- Top half of a small quadcopter's body. It covers the electronics and holds down four drives.
- Heights are from the floor. Rotor axes stand at (±84, ±84) mm; at each, x points outward.
- Lower shell: meets at z = 41, 82 mm across the waists, with round pods of 27 mm. Its tongue stands 0.7 mm up, 0.5 mm inside the skin.
- Drive holders: pressed down at z = 41, (-16.3, ±7.3), by 1.7 mm screws from below. Their towers, 6.99 mm over crush ribs, pass up on the axis.
- Motor caps, 10.3 x 11.7 mm, pass up at x = -13.3.
- Guards: seat at z = 51.3, located at x = 7.2, with 1.7 mm screws at (6.6, ±6.6).
- Light strips: held down at z = 40.9, with a screw 63.5 mm from the craft's middle.
- Plugs and leads inside reach about z = 57.
- Lift is 0.45 N per rotor. Warm air must escape.
- 100,000 a year.

The lift is small for a closed box section, so weight and mould filling set the wall. ABS moulded at 0.9 mm is stiff and light.

The skin rises to 64 mm over the plugs and falls to 51 mm at the pods. It leans 1.5 degrees, so the shell draws straight off its seam. The 48 vent slots and the slits in the arms' flanks all open upward, which saves slides.

At the seam a 0.4 mm skirt laps outside the lower shell's tongue with 0.1 mm of play. Bosses of 3.4 mm end exactly at z = 41 and clamp the holders. The screw boss and the post over each light strip stand 0.1 mm below the seam, to meet the strip at z = 40.9. If they ended at the seam like the others, they would stay 0.1 mm clear of the strip and leave it loose.

The tower opening is about 6.94 mm where the ribs pass, so they are squeezed by some 0.05 mm and the shell steadies the tower. Each pod has a flat land and a peg for its guard, and the guard's screw bosses are ribbed underneath, as they take the knocks.

The part in CadQuery (millimetres):

```python
"""Upper shell."""

import math

import cadquery as cq

HALF_SPAN = 84
HUB = HALF_SPAN * math.sqrt(2)
ARMS = [cq.Location((0, 0, 0), (0, 0, 1), angle) for angle in (225, 315, 45, 135)]
PODS = [arm * cq.Location((HUB, 0, 0)) for arm in ARMS]
SEAM, WALL, SKIN_DRAFT, DRAFT, SHUT_OFF = 41, 0.9, 1.5, 0.75, 3
WAIST, POD_R, POD_TOP = 41, 13.5, 51
RIM = [(WAIST / math.sqrt(2), WAIST / math.sqrt(2)), (42, 20), (60, 14), (78, 11), (92, 10.5), (106, 12.3), (HUB, POD_R)]
CROWN = [(0, 64, 2.4), (16, 63.2, 2.4), (32, 60.5, 2.2), (50, 58, 2.1), (75, 55.5, 2.3), (92, 53, 2.8), (104, 51.3, 4), (HUB, POD_TOP, 5)]
LAP_HIGH = 0.7
LAP_SKIRT = 0.4
PRY_AT, PRY_WIDE, PRY_HIGH = 85.5, 1.6, 1.2
CREASE_R, CREASE_WIDE = 23, 0.8  # the ring round the crown
SLIT_AT, SLIT_FROM, SLIT_SILL = 87.5, 9, 45.5  # a slit in each arm's flank
VENT_AT, VENT_TURN, VENTS, VENT_PITCH, VENT_WIDE = (42, 12.9), -15, 6, 2.45, 1.1
VENT_STAGGER, VENT_SILL, VENT_DROP = 0.45, 50, 0.36
PANEL = [(-1.9, -1.4), (14.2, 1.6), (14.2, 7), (-1.9, 7)]
PANEL_SILL, PANEL_FALL, PANEL_DEEP = 49.2, 8, 0.25
SCREW_LONG = 7
PILOT = 1.35
BOSS = 3.4
DECK = 38.6  # underside of a pod's floor, on which its gear cover seats
DECK_TOP = DECK + WALL
EARS = [(-16.3, 7.3), (-16.3, -7.3)]
ARM_SCREW, STRIP_POST = 63.5, 93
MODULE = 0.4
PINION_TEETH = 9
GEAR_TEETH = 54
CENTRES = MODULE * (PINION_TEETH + GEAR_TEETH) / 2
TOWER_D = 6.2
TOWER_HOLE = TOWER_D + 0.7
CAP_D = 10.4
CAP_TAIL = 1.4
GUARD_SEAT = POD_TOP + 0.3
GUARD_PLATE_SWEEP = 140
GUARD_SCREWS = [(6.6, 6.6), (6.6, -6.6)]
GUARD_LAND_R = 11.5  # the flat on the pod that carries the plate
GUARD_BOSS_TOP = 54.7
GUARD_PEG_AT = 7.2
GUARD_PEG = 2
GUARD_PEG_TOP = 55
LENS_WALL = 0.8
STRIP_THICK = 0.6
STRIP_Z = DECK_TOP + LENS_WALL


def fair(table, x):
    """The values at x on a smooth line through a table's rows; it leaves both ends level."""
    k = min(max(sum(row[0] <= x for row in table) - 1, 0), len(table) - 2)
    a, b = table[k], table[k + 1]
    step = b[0] - a[0]
    t = min(max((x - a[0]) / step, 0), 1)

    def slope(i, c):
        if i in (0, len(table) - 1):
            return 0
        p, q, r = table[i - 1:i + 2]
        before, after = q[0] - p[0], r[0] - q[0]
        return ((q[c] - p[c]) / before * after + (r[c] - q[c]) / after * before) / (before + after)

    return [(1 + 2 * t) * (1 - t) ** 2 * a[c] + t * (1 - t) ** 2 * step * slope(k, c)
            + t * t * (3 - 2 * t) * b[c] + t * t * (t - 1) * step * slope(k + 1, c) for c in range(1, len(a))]


def breadth(reach):
    """The seam in hyperbolic coordinates: u v, where u u - v v is reach. So laid out, neighbouring arms flow into each other."""
    far = lambda a: (a * a + WAIST ** 4) ** 0.25
    return far(reach) * fair([(u * u - v * v, u * v / far(u * u - v * v)) for u, v in RIM], reach)[0]


def skin_point(along, across):
    """A point on one flank of an arm: along runs from the waist (0) to the rotor axis (1), across from seam to ridge."""
    start = RIM[0][0]
    reach = (HUB ** 2 - POD_R ** 2) * ((start + along * (HUB - start)) ** 2 - start ** 2) / (HUB ** 2 - start ** 2)
    rim = complex(reach, 2 * breadth(reach)) ** 0.5
    ridge = rim.real - rim.imag * (1 - along) ** 3
    full = fair(CROWN, abs(rim))[1]
    c, s = math.cos(across * math.pi / 2), math.sin(across * math.pi / 2)
    share = c / (c ** full + s ** full) ** (1 / full)
    spot = ridge + (rim - ridge) * share
    height, full = fair(CROWN, abs(spot))
    out = min(spot.real * spot.imag / breadth(abs((spot * spot).real)), 1) if across else 1
    rise = (height - SEAM) * (1 - out ** full) ** (1 / full)
    spot -= (rim - ridge) * share * abs(rise) * math.tan(math.radians(SKIN_DRAFT)) / rim.imag
    return cq.Vector(spot.real, spot.imag, SEAM + rise)


def skin_section(along, depth, count=12, e=0.002):
    """The section from seam to ridge, at a depth under the skin."""
    points = []
    for k in range(count + 1):
        t = k / count
        ahead = skin_point(min(along + e, 1), t) - skin_point(max(along - e, 0), t)
        over = skin_point(along, min(t + e, 1)) - skin_point(along, max(t - e, 0))
        x, y, z = ahead.cross(over).normalized().toTuple()
        x, y = ((x + y) / 2,) * 2 if along == 0 else (x * (along < 1), y)
        inward = cq.Vector(x, y, 0) if k == 0 else cq.Vector(x * (along > 0), 0, z) if k == count else cq.Vector(x, y, z)
        points.append(skin_point(along, t) + inward * depth)
    return cq.Edge.makeSpline(points, parameters=[float(k) for k in range(count + 1)])


def pod_end(section):
    """The round end of a pod: its last section, turned half round the rotor axis."""
    rim, ridge, foot = section.startPoint(), section.endPoint(), cq.Vector(HUB, 0, SEAM)
    outline = cq.Wire.assembleEdges([section, cq.Edge.makeLine(ridge, foot), cq.Edge.makeLine(foot, rim)])
    half = cq.Solid.revolve(cq.Face.makeFromWires(outline), -180, cq.Vector(HUB, 0, 0), cq.Vector(HUB, 0, 1))
    return cq.Workplane(obj=half).faces("not %PLANE").val()


def skin(depth=0.0, count=24):
    """The body above the seam: eight lofted flanks and four revolved pod ends."""
    sections = [skin_section((1 - math.cos(math.pi * k / count)) / 2, depth) for k in range(count + 1)]
    loft = cq.Solid.makeLoft([cq.Wire.assembleEdges([s]) for s in sections])
    flank = cq.Workplane(obj=loft).faces("not %PLANE").val()
    end = pod_end(sections[-1])
    faces = [face.moved(arm) for arm in ARMS for face in (flank, flank.mirror("XZ"), end)]
    seam = cq.Wire.assembleEdges(
        [edge for face in faces for edge in face.Edges() if abs(edge.positionAt(0.5).z - SEAM) < 1e-4])
    return cq.Solid.makeSolid(cq.Shell.makeShell([*faces, cq.Face.makeFromWires(seam)])).fix()


def seam_slab(depth, high):
    """The outline of the seam, at a depth under the skin, raised by high."""
    outline = cq.Workplane(obj=skin(depth)).faces("%PLANE").val()
    return cq.Solid.extrudeLinear(outline, cq.Vector(0, 0, high))


def post(at, root, tip, d, draft=DRAFT):
    """An upright round boss, pin or bore, d across at its tip and drafted toward its root."""
    high = abs(root - tip)
    base, up = cq.Vector(*at, tip), cq.Vector(0, 0, root - tip)
    grow = high * math.tan(math.radians(draft))
    return cq.Solid.makeCone(d / 2, d / 2 + grow, high, base, up) if draft else cq.Solid.makeCylinder(d / 2, high, base, up)


def pad(at, size, root, tip, corner=0.0, draft=DRAFT):
    """An upright rectangular pad or pocket, of that size at its tip and drafted toward its root."""
    grow = abs(root - tip) * math.tan(math.radians(draft))
    sections = []
    for z, more in ((tip, 0), (root, grow)):
        section = cq.Sketch().rect(size[0] + 2 * more, size[1] + 2 * more)
        if corner:
            section = section.vertices().fillet(corner + more).reset()
        sections.append(section.moved(cq.Location((*at, z))))
    return cq.Workplane().placeSketch(*sections).loft(ruled=True).val()


def at_each(places, *shapes):
    return cq.Workplane().newObject([shape.moved(place) for place in places for shape in shapes])


def both_sides(shape, plane="XZ"):
    return [shape, shape.mirror(plane)]


def polar(r, angle):
    return r * math.cos(math.radians(angle)), r * math.sin(math.radians(angle))


def cap_outline(bottom, top, more=0.0):
    """The motor cap's outside, which is longer toward the body, where the leads run down."""
    d = CAP_D + 2 * more
    return (cq.Workplane(origin=(-CENTRES - CAP_TAIL / 2, 0, bottom))
            .slot2D(d + CAP_TAIL, d).extrude(top - bottom).val())


def vent_cuts(under):
    """The two vents of an arm: on each flank a sunken panel and six slots, each open upward for the mould."""
    place = cq.Location((*VENT_AT, 0), (0, 0, 1), VENT_TURN)
    lean, rise = polar(1, 90 - PANEL_FALL)
    above_sill = (cq.Workplane(cq.Plane((0, 0, PANEL_SILL), (0, 1, 0), (lean, 0, rise)))
                  .rect(40, 40).extrude(20))
    panel = (cq.Workplane(origin=(0, 0, SEAM + 2))
             .polyline(PANEL).close().extrude(20)
             .edges("|Z").fillet(1)
             .intersect(above_sill))
    slots = [pad((k * VENT_PITCH, k * VENT_STAGGER + 4), (VENT_WIDE, 8), SEAM + 20, VENT_SILL - k * VENT_DROP, 0.4) for k in range(VENTS)]
    sunken = panel.val().moved(place).cut(under.moved(ARMS[0].inverse)).Solids()[0]
    return both_sides(sunken), [s for slot in slots for s in both_sides(slot.moved(place))]


def crown_cuts(under):
    """The crease round the crown, and the four slits in the arms."""
    ring = (cq.Workplane(origin=(0, 0, SEAM + 10))
            .circle(CREASE_R + CREASE_WIDE / 2).circle(CREASE_R - CREASE_WIDE / 2).extrude(20)
            .cut(under))
    slit = pad((SLIT_AT, SLIT_FROM + 2), (VENT_WIDE, 4), SEAM + 20, SLIT_SILL, 0.4).moved(ARMS[0])
    return [ring.solids().val(), *(s for half in both_sides(slit) for s in both_sides(half, "YZ"))]


def guard_plate(radius, bottom, top):
    """A sector round the shaft tower."""
    inner, half = TOWER_D / 2 + 0.8, GUARD_PLATE_SWEEP / 2
    return (cq.Workplane(origin=(0, 0, bottom))
            .moveTo(*polar(inner, -half))
            .lineTo(*polar(radius, -half))
            .threePointArc((radius, 0), polar(radius, half))
            .lineTo(*polar(inner, half))
            .threePointArc((inner, 0), polar(inner, -half))
            .close()
            .extrude(top - bottom)
            .edges("|Z").fillet(1)
            .solids().val())


def upper_shell_outside():
    under = skin(PANEL_DEEP)
    panels, slots = vent_cuts(under)
    crease_and_slits, land = crown_cuts(under), guard_plate(GUARD_LAND_R, POD_TOP - 1.6, GUARD_SEAT)
    return (
        cq.Workplane(obj=skin())
        .cut(at_each(ARMS, *panels))
        .cut(at_each(ARMS, *slots).add(crease_and_slits))
        # land and peg for the guard
        .union(at_each(PODS, land, post((GUARD_PEG_AT, 0), POD_TOP - 0.6, GUARD_PEG_TOP, GUARD_PEG - 0.15)))
        # feet of the screw boss and the post over each light strip, which reach below the seam to the strip
        .union(at_each(ARMS, *(post((u, 0), SEAM + 1, STRIP_Z + STRIP_THICK, d) for u, d in ((ARM_SCREW, BOSS), (STRIP_POST, 1.4)))))
        # openings for the shaft tower and the motor cap, and the guard screws' pilots
        .cut(at_each(PODS, post((0, 0), POD_TOP + 1, POD_TOP - 2, TOWER_HOLE), cap_outline(POD_TOP - 2, POD_TOP + 3, 0.2),
                     *(post(at, GUARD_SEAT + 1, GUARD_BOSS_TOP - SCREW_LONG - 1.5, PILOT, 0) for at in GUARD_SCREWS)))
    )


def upper_shell_hollow():
    strip_top, boss_end = STRIP_Z + STRIP_THICK, GUARD_BOSS_TOP - SCREW_LONG - 0.3
    rib = pad((2.4, 0), (2.4, WALL), POD_TOP, boss_end + 0.2)
    ribs = both_sides(rib.moved(cq.Location((*GUARD_SCREWS[0], 0), (0, 0, 1), 45)))
    return (
        cq.Workplane(obj=skin(WALL))
        .union(seam_slab(LAP_SKIRT, LAP_HIGH + 0.1))
        .union(at_each(ARMS, pad((PRY_AT, 0), (PRY_WIDE, 2 * POD_R), SEAM, SEAM + PRY_HIGH, 0, SHUT_OFF)))
        # bosses for the shell screws, ribbed ones for the guard screws, and a post that holds down each light strip
        .cut(at_each(PODS, *(post(at, POD_TOP + 3, SEAM, BOSS) for at in EARS),
                     *(post(at, POD_TOP + 1, boss_end, BOSS) for at in GUARD_SCREWS), *ribs)
             .add(at_each(ARMS, post((ARM_SCREW, 0), 60, strip_top, BOSS), post((STRIP_POST, 0), 56, strip_top, 1.4))))
        .union(at_each(PODS, *(post(at, SEAM - 0.5, POD_TOP - 1.4, PILOT - 0.12, 0.6) for at in EARS))
               .add(at_each(ARMS, post((ARM_SCREW, 0), SEAM - 0.5, 55, PILOT - 0.2, 0.6))))
    )


result = upper_shell_outside().cut(upper_shell_hollow())
```
